Design the fixed body of a table-top turning prop. Datum: swivel axis, table at z = 0, front at -y; mm.
- Above: a 296 platter, underside z 69.5, on six 12 x 6 rollers (3 x 16 axles) at radius 85. Its post runs in a bush of 30 outside, down to z 54. Its 12 peg, at radius 50 and 138.4°, reaches z 61 and must stop at ±23°, taking 100 N.
- Gearbox: three grommets, 6 bore and 6 high, at (-20, 105.5), (86, 30), (8, 33.5), lower faces z 30.
- Control board: top z 29, screws at (±36, -108), (±24, -74). Panel face y -120.5: knobs x ±46, z 35.5; button x -24.7, z 33; 24 lens x 0, z 31, under a 30 hood let 0.5 into the panel; USB-C x 27.2, z 30.6.
- Rear: 8 supply socket, z 25.
- A cover closes the bottom at z 6.5, on four diagonal feet at radius 108. Its floor is 2.5 thick, and its six screw posts reach z 31.

Four platter screws, at radius 140 and on the x and y axes at mid-swing, need access from below. Load 40 N. Indoors; 1,000 yearly.

Nearly everything fixed hangs from one part, so I mould it in ABS as an open-bottomed drum with a 2.5 mm deck. Radius 125 mm leaves the platter's screws clear. The nose's corners reach radius 141, but they lie 32° off the front, and the screws swing only 23°. The walls lean 1 degree for release; the panel stays upright, so it and the supply socket's opening need slides.

Six ribs stiffen the deck between bush and wall. The third starts further out, where the stop peg swings. Each roller has a well, and its axle snaps under four small nibs from above, so no screws are needed.

The peg runs in a 13 mm wide curved slot whose ends are the stops: 100 N on 2.5 × 12 mm is 3.3 MPa. The long screw bosses are cored from above to keep their walls even. Upright ribs stand on the cover over the feet, so the weight goes straight down instead of bending the cover.

The part in build123d (millimetres):

```python
"""Housing."""

import math
from build123d import *

FILM = 0.5
SWEEP = 45
BASE_R, BASE_BOTTOM, DECK, WALL = 125, 6.5, 66.5, 2.5
PANEL_Y, INNER_Y, NOSE_HALF = -120.5, -118, 75
BOARD_TOP = 29  # the control board sets the height of all controls
KNOB_X = 46
KNOB_Z = BOARD_TOP + 6.5
BUTTON_X, BUTTON_Z, BUTTON_HOLE, USB_X = -24.7, BOARD_TOP + 4, 4.4, 27.2
SENSOR_Z = 31
LENS_R = 12
HOOD_R = 15
JACK_Y, JACK_Z = 124, 25  # barrel socket 5.5 x 2.1 at the back
PILOT = 2.3
DRAFT, FIT_DRAFT = 0.7, 0.55  # of bosses and ribs, and of faces that fit
COVER_SCREWS = [(113, 0), (113, 60), (113, 120), (113, 180), (125, 240), (125, 300)]  # radius and angle
COVER_POST_TOP = 31
FOOT_CIRCLE = 108
LEAD_NOTCH_R = 107  # where a foot's rib holds the inlet lead
PLATTER_Z = 69.5
BUSH_D = 30
BUSH_END = 54
TRACK_R, ROLLERS, ROLLER_D, ROLLER_W, AXLE_D = 85, 6, 12, 6, 3
ROLLER_Z = PLATTER_Z - ROLLER_D / 2
STOP_ANGLE = 23
STOP_D = 12
PCB = 1.6
ROCKER = 50
LINK = 52
CRANK_AT = Vector(0, math.hypot(LINK, ROCKER * math.cos(math.radians(SWEEP / 2))))
ROCKER_MID = 90 + math.degrees(math.asin(LINK / CRANK_AT.Y))
MOTOR_Z = 32
BOX_EARS = [((-20, 105.5), 270), ((86, 30), 180), ((8, 33.5), 90)]  # grommet, and the way from it to the gearbox's wall, which is not used here
BOARD_Z = BOARD_TOP - PCB
BOARD_SCREWS = [(-36, -108), (36, -108), (-24, -74), (24, -74)]


def peg(d, root, tip, draft=DRAFT, mode=Mode.ADD):
    """A round between two heights at each place in force, d across at its tip and drafted from its root."""
    height, upright = abs(tip - root), (Align.CENTER, Align.CENTER, Align.MIN)
    radii = (d / 2 + height * math.tan(math.radians(draft)), d / 2)
    with Locations((0, 0, min(root, tip))):
        if draft:
            Cone(*(radii if root < tip else radii[::-1]), height, align=upright, mode=mode)
        else:
            Cylinder(d / 2, height, align=upright, mode=mode)


def hole(d, mouth, end, draft=0):
    peg(d, mouth, end, draft, Mode.SUBTRACT)


def pad(length, width, root, tip, draft=DRAFT, mode=Mode.ADD):
    """A rib or block between two heights, of these sizes at its tip."""
    grow = 2 * abs(tip - root) * math.tan(math.radians(draft))
    add(Solid.make_loft([Pos(0, 0, z) * Wire.make_rect(length + g, width + g) for z, g in ((root, grow), (tip, 0))], ruled=True), mode=mode)


def block(x, y, z, mode=Mode.ADD):
    """A box between pairs of coordinates."""
    with Locations((sum(x) / 2, sum(y) / 2, sum(z) / 2)):
        Box(abs(x[1] - x[0]), abs(y[1] - y[0]), abs(z[1] - z[0]), mode=mode)


def pilot(mouth, end):
    """A cored hole for an ST2.9 screw."""
    hole(PILOT - 2 * abs(end - mouth) * math.tan(math.radians(FIT_DRAFT)), mouth, end, FIT_DRAFT)


def drafted(outline, start, end, draft=1):
    """The outline, narrowing from one height to another."""
    solid = Solid.extrude_taper(outline.face(), (0, 0, abs(end - start)), draft)
    return Pos(0, 0, start) * (solid if end > start else solid.mirror(Plane.XY))


def cored_boss(tip, d=7.5, solid=11.5):
    """A long boss that hangs from the deck, cored from above."""
    peg(d, DECK - 1, tip)
    hole(4.4, DECK, tip + solid, DRAFT)


def polar(r, angle):
    return Vector(r, 0).rotate(Axis.Z, angle)


def on_panel(x, z, y=PANEL_Y):
    """The place of a control: its z points out of the panel."""
    return Pos(x, y, z) * Rot(90, 0, 0)


def base_outline(inset):
    """Drum with the flat nose, at the bottom rim."""
    front = PANEL_Y - 1.1 + inset * 1.2
    with BuildSketch() as outline:
        Circle(BASE_R - inset)
        split(bisect_by=Plane.XZ.offset(100), keep=Keep.BOTTOM)
        Polygon((inset - NOSE_HALF, front), (NOSE_HALF - inset, front), (NOSE_HALF + 11 - inset, -85), (inset - NOSE_HALF - 11, -85), align=None)
        fillet(outline.vertices().group_by(Axis.Y)[0], 6 - inset)
    return outline.sketch


def housing_room():
    with BuildPart() as room:
        add(drafted(base_outline(WALL), BASE_BOTTOM, DECK - WALL))
        with Locations((0, JACK_Y - WALL + 5)):  # flat for the socket's nut
            pad(18, 10, DECK, JACK_Z - 9, mode=Mode.SUBTRACT)
    return room.part


def panel_openings():
    with BuildPart() as openings:
        with Locations(on_panel(-KNOB_X, KNOB_Z), on_panel(KNOB_X, KNOB_Z)):
            peg(7.6, 0, -3.5, 0)
        with Locations(on_panel(BUTTON_X, BUTTON_Z)):
            peg(BUTTON_HOLE, 0, -3.5, 0)
        with Locations(on_panel(0, SENSOR_Z)):
            peg(2 * LENS_R + 0.4, 0, -3.5, 0)
            with PolarLocations(LENS_R + 0.52, 3, 90):  # crush ribs hold the lens
                hole(1.2, 0, -3.5)
            peg(2 * HOOD_R + 0.3, 0, -FILM, 0)
        block((USB_X - 6, USB_X + 6), (PANEL_Y, INNER_Y + 1), (BOARD_Z - 0.3, BOARD_TOP + 3.8))
    return openings.part


def jack_opening():
    with BuildPart() as opening:
        with Locations(Pos(0, JACK_Y, JACK_Z) * Rot(-90, 0, 0)):
            peg(13, 0, 2, 0)
            peg(8.3, 0, -3.5, 0)
    return opening.part


def axle_slot():
    """A roller's axle is pushed down a flared mouth, and snaps in under four nibs."""
    half = AXLE_D / 2 + 0.05
    with BuildPart() as slot:
        with BuildSketch(Plane.YZ):
            with Locations((0, ROLLER_Z + 0.05)):
                Circle(half)
            Polygon((-half, ROLLER_Z + 0.05), (half, ROLLER_Z + 0.05), (half, DECK - 0.6), (half + 0.4, DECK), (-half - 0.4, DECK), (-half, DECK - 0.6), align=None)
        extrude(amount=8.2, both=True)
        with Locations(*(Pos(x, y, ROLLER_Z + 1.5) * Rot(0, 90, 0) for x in (-6, 6) for y in (-half - 0.6, half + 0.6))):
            hole(1.6, -0.6, 0.6)
    return slot.part


under = DECK - WALL
with BuildPart() as housing:
    add(drafted(base_outline(0), BASE_BOTTOM, DECK))
    fillet(housing.edges().group_by(Axis.Z)[-1], 3)
    split(bisect_by=Plane.XZ.offset(-PANEL_Y), keep=Keep.BOTTOM)
    add(housing_room(), mode=Mode.SUBTRACT)
    # Deck with its ribs, roller wells and bosses
    for k in range(ROLLERS):
        start = ROCKER + STOP_D - 3 if k == 2 else BUSH_D / 2  # the stop peg swings across the third rib
        with Locations(Rot(0, 0, 360 / ROLLERS * k) * Pos((start + BASE_R - 2) / 2, 0)):
            pad(BASE_R - 2 - start, 1.4, under + 1, under - 7)
    peg(BUSH_D + 5, under + 1, BUSH_END)
    hole(BUSH_D, DECK, BUSH_END, FIT_DRAFT)
    with PolarLocations(TRACK_R, ROLLERS):
        pad(ROLLER_W + 4.8, ROLLER_D + 5.5, under + 1, ROLLER_Z - 8.7)
        pad(20.5, AXLE_D + 4, under + 1, ROLLER_Z - 3.5)
        pad(ROLLER_W + 0.6, ROLLER_D + 1.5, DECK, ROLLER_Z - 6.7, mode=Mode.SUBTRACT)
        add(axle_slot(), mode=Mode.SUBTRACT)
    with Locations(*(polar(*place) for place in COVER_SCREWS)):
        cored_boss(COVER_POST_TOP)
        pilot(COVER_POST_TOP, COVER_POST_TOP + 10)
    with PolarLocations(FOOT_CIRCLE + 2.5, 4, 45):  # ribs that stand on the cover over the feet
        pad(17, 1.2, under + 1, BASE_BOTTOM + WALL, FIT_DRAFT)
    with PolarLocations(BASE_R - 5, 4, 45):
        pad(5.4, 1.2, under + 1, BASE_BOTTOM + WALL + 5.5, FIT_DRAFT)
    with Locations(Rot(0, 0, 135) * Pos(LEAD_NOTCH_R, 0)):
        pad(3.4, 5, BASE_BOTTOM + WALL, BASE_BOTTOM + WALL + 6, 3, Mode.SUBTRACT)
    with Locations(*BOARD_SCREWS):
        cored_boss(BOARD_TOP)
        pilot(BOARD_TOP, BOARD_TOP + 10)
    with Locations(*(at for at, _ in BOX_EARS)):
        with PolarLocations(0, 2, 0, 180):  # gussets
            pad(24, 1.4, under + 1, under - 9)
        peg(5.9, MOTOR_Z + 4, MOTOR_Z - 2, FIT_DRAFT)
        cored_boss(MOTOR_Z + 4, 9, 4.5)
        pilot(MOTOR_Z - 2, MOTOR_Z + 7)
    with BuildSketch(Plane.XY.offset(DECK)):  # the slot's ends stop the platter's peg
        SlotArc(CenterArc((0, 0), ROCKER, ROCKER_MID - STOP_ANGLE + 0.5, 2 * STOP_ANGLE - 1), STOP_D + 1)
    extrude(amount=-WALL, mode=Mode.SUBTRACT)
    add(panel_openings(), mode=Mode.SUBTRACT)
    add(jack_opening(), mode=Mode.SUBTRACT)

result = housing.part
```
